This part holds one end of two batteries down in their tray. Measured from the tray's middle, the batteries' foot ledge ends at 176.5 mm, is 10 mm deep and 12 mm high, and runs 350 mm across both batteries; the tray's end wall is at 204 mm. Two M6 nuts stand on the tray floor at 186.5 mm, 110 mm to each side of the centre line, and are 11 mm across flats. The batteries weigh 58 kg together, and a jolt of 1 g upward puts 285 N on each end. The batteries must lift out upward once the part is off. Two a year are needed, for damp air.

A flat strip screwed down beside the ledge would tilt, so the clamp needs a foot behind its screws. An angle of 30 × 15 × 3 mm gives both. Its 15 mm leg stands on the tray, which puts the underside of the other leg at 12 mm, level with the ledge, and that leg covers 8 of the ledge's 10 mm.

The holes are 12 mm from the angle's back, so the nuts fit between ledge and leg. At 10 mm the covering leg would end at 166.5 mm, right against the batteries' wall, and a rolled leg may be 1 mm too long where the holes give only 0.3 mm. At 12 mm it ends at 168.5 mm, which leaves 2 mm at the wall, and the angle's back stays 5.5 mm clear of the tray's end wall. At 320 mm long, one piece holds both batteries. Along the screw line the 285 N acts 14 mm away and bends the steel with about 8 MPa on average. Lengthwise the angle works harder, as only two screws hold it: with the foot's edge 12 mm behind them, they pull with 285 × 26 / 12 = 620 N together. Spread evenly over the 320 mm, that bends the angle between them with about 65 MPa, little over a quarter of the 235 MPa at which mild steel yields.

Mild steel angle is stocked as 30 × 20 × 3 mm, so its short leg is sawn down to 15 mm. Then it only has to be cut to length and drilled, 6.6 mm for M6. Zinc plating protects it, as it comes off with every battery change.

The model, in FreeCAD:

```python
"""Battery clamp."""

import FreeCAD as App
import Part
from FreeCAD import Vector

X, Z = Vector(1, 0, 0), Vector(0, 0, 1)
CLEAR = {2: 2.4, 3: 3.4, 4: 4.5, 5: 5.5, 6: 6.6, 8: 9, 10: 11, 12: 13.5}
BATTERY_CLAMP = (30, 15, 3, 320)
CLAMP_BOLTS = (-110, 110)


def make_battery_clamp():
    """An angle that stands on the tray and presses on the batteries' foot ledge.
    y = 0 is its back, with the batteries toward -y, and z = 0 is its top, 15 mm above the tray's floor"""
    w, h, t, length = BATTERY_CLAMP
    corners = [(0, 0), (0, -h), (-t, -h), (-t, -t), (-w, -t), (-w, 0), (0, 0)]
    profile = Part.makePolygon([Vector(-length / 2, y, z) for y, z in corners])
    clamp = Part.Face(profile).extrude(X * length)
    holes = [Part.makeCylinder(CLEAR[6] / 2, t, Vector(x, -12, 0), -Z) for x in CLAMP_BOLTS]  # so far from the back, they keep the long leg 2 mm off the batteries' wall
    return clamp.cut(holes)


result = make_battery_clamp()
Part.show(result)
```
